A relay socket needs a rear closure that supports its contacts and grips a 35 mm rail. Datum: centre of the panel plane, z toward the relay, rail along x.

- Fit a housing opening 38.8 x 48.4 mm, ledge at z 4.7; walls fill it beyond x ±18.3 from y -12.3 to -3. Its sills at y ±21.9, from z 10.6 up, stop the pedestals. Between y ±18.2 its side walls end at z 3.5; behind them the plate may be 40.4 mm wide, or 38.2 mm at the side recesses from y -11.5 to -3.8. Its eight hooks, about 3.7 mm wide at x ±5.2 and ±15.6, catch at y ±21.2, z 3.3.
- Support live strips at z 12, under eight pins on a 17.45 mm circle (first at 22.5°) and under screws at x ±4.8, ±14.4, y ±17.6.
- Hold square nuts, 5.7 to 6 mm across and 2 mm thick, against the strips at 0.8 N m. Screw tips reach z 5.8.
- Rail lips 1 mm thick, front face z 3.5; fix the edge at y -17.7.
- Guide a clip along y at the other edge: 22.6 mm wide, its edges at z 2 to 3.3 outside x ±8.6. Stop its shoulders at y 23.8 when shut. Its 3 mm spring lies at x 0, z 2.3, from y 17.7 outward.
- M4 screws at x ±16.5.
- 80 N from the relay; 600 V; V-0.
- 200,000 yearly.

The relay's 80 N lands in the middle of a span between two rail lips. A flat 1.2 mm plate would sag up to 0.8 mm there, so ribs on both faces form two beams. The rear ribs also stand on a flat panel.

I mould it in PA6-GF30 V0 for stiffness and flame resistance. Posts 2.2 mm across rise under the pins, and pedestals 8.3 mm square rise under the terminals.

Each pedestal has a tapered pocket that stops its nut turning. Two crush ribs 5.6 mm apart grip nuts of 5.7 to 6 mm. The well below is closed at the bottom, so the live screw tip cannot see the rail.

The fixed hook is 16 mm wide and reaches 1.6 mm behind the rail lip. Its slot is 1.3 mm at the mouth and 1.1 mm at the root. Guide lips carry the clip's edges, and a shallow trough clears the spring. One mould slide forms the hook, guides and trough.

CAD program (CadQuery, mm):

```python
"""Back plate."""

import cadquery as cq

DRAFT = 0.5
FIT, CLOSE_FIT = 0.2, 0.1  # play between mouldings, and where one piece locates another
WIDTH, LENGTH = 40.4, 51.2
RAIL_Z = 3.5
FLOOR_Z = 12
BANK_Y = 11.5
SILL_Y = 21.9
PITCH = 9.6
SCREW_Y = 17.6
MOUNT_X, MOUNT_W = 16.5, 4.4  # two M4 panel screws, 33 apart
RECESS_X = 19.1
PIN_CIRCLE = 17.45
WALL = 1.4
THIN_WALL = 0.8
ROOT_R = 0.3
INNER_X, INNER_Y = WIDTH / 2 - WALL, LENGTH / 2 - WALL
LATCH_PITCH = 10.4
PAD_FROM = 14
NUT_W, NUT_T = 6, 2  # DIN 562 M3.5
NUT_Z = FLOOR_Z - NUT_T
PLATE_T, PEDESTAL_W, WELL_D, POST_D, LATCH_GAP = 1.2, 8.3, 5.2, 2.2, 4.5
NUT_TAPER = 3.5  # a nut's pocket narrows from a lead-in; the strip then shuts it in
CRUSH_R, CRUSH_H = 0.3, 1.5  # two ribs in each pocket grip a nut of 5.7 to 6 across
RAIL_Y, HOOK_Y, HOOK_Z, FLANGE_Z = 17.7, 16.1, 2.2, RAIL_Z - 1.1
HOOK_W, HOOK_LAND, RAIL_WALL_X = 16, 0.7, 18
GUIDE_X = 8.8  # lips over the clip's edges
RIB_FROM, RIB_TO, RIB_T = 5.1, 9, 1.3
RIB_X, FOOT_X, BEAM_H = 9, 12.2, 3.5  # inner end of the ribs; cross rib that takes a panel screw's load
PLATE_X, PLATE_Y, PLATE_Z = WIDTH / 2 - THIN_WALL - FIT, INNER_Y - FIT, RAIL_Z + PLATE_T
GATE_Y = INNER_Y - 0.6  # the end at -y leaves room for the gate's vestige; the housing's sill stops the pedestals
RAMP_Z = 2
WING_X = 11.3
SPRING_D = 3
SPRING_L = 6.5
POCKET_Z = 0.8
SPRING_Y = INNER_Y - SPRING_L
SPRING_Z = POCKET_Z + SPRING_D / 2
CHEEK_X = WING_X + FIT
GUIDE_Z = RAMP_Z - CLOSE_FIT
TROUGH_R, TROUGH_Y = SPRING_D / 2 + CLOSE_FIT, SPRING_Y - FIT  # the spring's room in the back plate
COLUMNS = (-1.5, -0.5, 0.5, 1.5)
TERMINALS = [(column * PITCH, row * SCREW_Y) for row in (1, -1) for column in COLUMNS]
GAP_FROM, GAP_TO = SCREW_Y + PEDESTAL_W / 2, SILL_Y + LATCH_GAP
LATCHES = [(column * LATCH_PITCH, row * (GAP_FROM + GAP_TO) / 2) for row in (1, -1) for column in COLUMNS]


def up(z):
    """Workplane of a feature that tapers toward the relay."""
    return cq.Workplane("XY", origin=(0, 0, z))


def down(z):
    """Workplane of a feature that tapers toward the panel."""
    return cq.Workplane(cq.Plane((0, 0, z), (-1, 0, 0), (0, 0, -1)))


def span(workplane, x0, x1, y0, y1):
    """Rectangle between two x and two y."""
    return workplane.center((x0 + x1) / 2, (y0 + y1) / 2).rect(x1 - x0, y1 - y0)


def both_sides(workplane, x0, x1, y0, y1):
    """The same rectangle on the right and on the left."""
    x, y = (x0 + x1) / 2, (y0 + y1) / 2
    return workplane.pushPoints([(x, y), (-x, y)]).rect(x1 - x0, y1 - y0)


plate = (
    span(up(RAIL_Z), -PLATE_X, PLATE_X, -GATE_Y, PLATE_Y).extrude(PLATE_T)
    .cut(up(RAIL_Z).pushPoints([(-WIDTH / 2, 0), (WIDTH / 2, 0)])
         .slot2D(WIDTH - 2 * MOUNT_X + MOUNT_W + FIT, MOUNT_W + FIT).extrude(PLATE_T))
    .cut(both_sides(up(RAIL_Z), RECESS_X - THIN_WALL - FIT, WIDTH, -BANK_Y - THIN_WALL - FIT, 0).extrude(PLATE_T))
    .cut(up(RAIL_Z).pushPoints(LATCHES).rect(LATCH_GAP, GAP_TO - GAP_FROM).extrude(PLATE_T))
)

# Trough over the clip's spring
plate = plate.cut(
    cq.Workplane("XZ", origin=(0, PLATE_Y, 0))
    .center(0, SPRING_Z).circle(TROUGH_R).extrude(PLATE_Y - TROUGH_Y)
)

# Posts under the pins, pedestals under the terminals
plate = plate.union(
    up(PLATE_Z).polarArray(PIN_CIRCLE / 2, 22.5, 360, 8)
    .circle(POST_D / 2).extrude(FLOOR_Z - PLATE_Z, taper=DRAFT)
)
plate = (
    plate.edges("%CIRCLE")
    .filter(lambda edge: abs(edge.radius() - POST_D / 2) < 0.01)
    .fillet(ROOT_R)
)
pedestals = (
    cq.Sketch().push(TERMINALS).rect(PEDESTAL_W, PEDESTAL_W)
    .reset().vertices().fillet(THIN_WALL)
)
plate = plate.union(up(PLATE_Z).placeSketch(pedestals).extrude(FLOOR_Z - PLATE_Z, taper=DRAFT))

# Ribs in front and behind make two beams from end to end, against the relay's push and pull
for y0, y1 in ((RIB_FROM, PAD_FROM), (-PAD_FROM, -RIB_FROM)):
    plate = plate.union(both_sides(up(PLATE_Z), FOOT_X, FOOT_X + RIB_T, y0, y1).extrude(BEAM_H, taper=DRAFT))

# A pocket that stops each nut turning and a well for the screw, both walled all round
plate = plate.cut(
    down(FLOOR_Z).pushPoints(TERMINALS).rect(NUT_W + FIT, NUT_W + FIT).extrude(NUT_T, taper=NUT_TAPER)
)
plate = plate.union(
    up(NUT_Z).pushPoints([(x + side * (NUT_W + FIT) / 2, y) for x, y in TERMINALS for side in (-1, 1)])
    .circle(CRUSH_R).extrude(CRUSH_H, taper=NUT_TAPER)
)
plate = plate.cut(
    down(NUT_Z).pushPoints(TERMINALS).circle(WELL_D / 2).extrude(NUT_Z - PLATE_Z, taper=DRAFT)
)

# Walls of the rail recess, cheeks for the clip, ribs that stand on a panel
ribs = span(down(RAIL_Z), -RAIL_WALL_X, RAIL_WALL_X, -RAIL_Y - WALL, -RAIL_Y).extrude(RAIL_Z, taper=DRAFT)
pairs = [
    (CHEEK_X, RAIL_WALL_X, RAIL_Y, RAIL_Y + WALL),
    (CHEEK_X, CHEEK_X + WALL, RAIL_Y, PLATE_Y),
    (CHEEK_X, CHEEK_X + WALL, -GATE_Y, -RAIL_Y),
]
for y in (RIB_FROM, RIB_TO - RIB_T):
    pairs.append((RIB_X, WIDTH / 2, y, y + RIB_T))
    pairs.append((RIB_X, RECESS_X, -y - RIB_T, -y))
pairs.append((INNER_X, WIDTH / 2, RIB_FROM, RIB_TO))
pairs.append((FOOT_X, FOOT_X + RIB_T, -RIB_TO, RIB_TO))
for pair in pairs:
    ribs = ribs.union(both_sides(down(RAIL_Z), *pair).extrude(RAIL_Z, taper=DRAFT))
plate = plate.union(ribs)

# Guide lips, and the fixed hook, whose slope leads the rail's lip to the floor
plate = plate.union(
    both_sides(up(0), GUIDE_X, CHEEK_X + WALL / 2, RAIL_Y + FIT, PLATE_Y - FIT).extrude(GUIDE_Z)
)
plate = plate.union(
    cq.Workplane(cq.Plane((0, 0, 0), (0, -1, 0), (-1, 0, 0)))
    .polyline([(RAIL_Y, 0), (RAIL_Y + WALL / 2, 0), (RAIL_Y + WALL / 2, FLANGE_Z), (RAIL_Y, FLANGE_Z),
               (HOOK_Y, HOOK_Z), (HOOK_Y, HOOK_Z - HOOK_LAND)])
    .close()
    .extrude(HOOK_W / 2, both=True)
)

result = plate
```
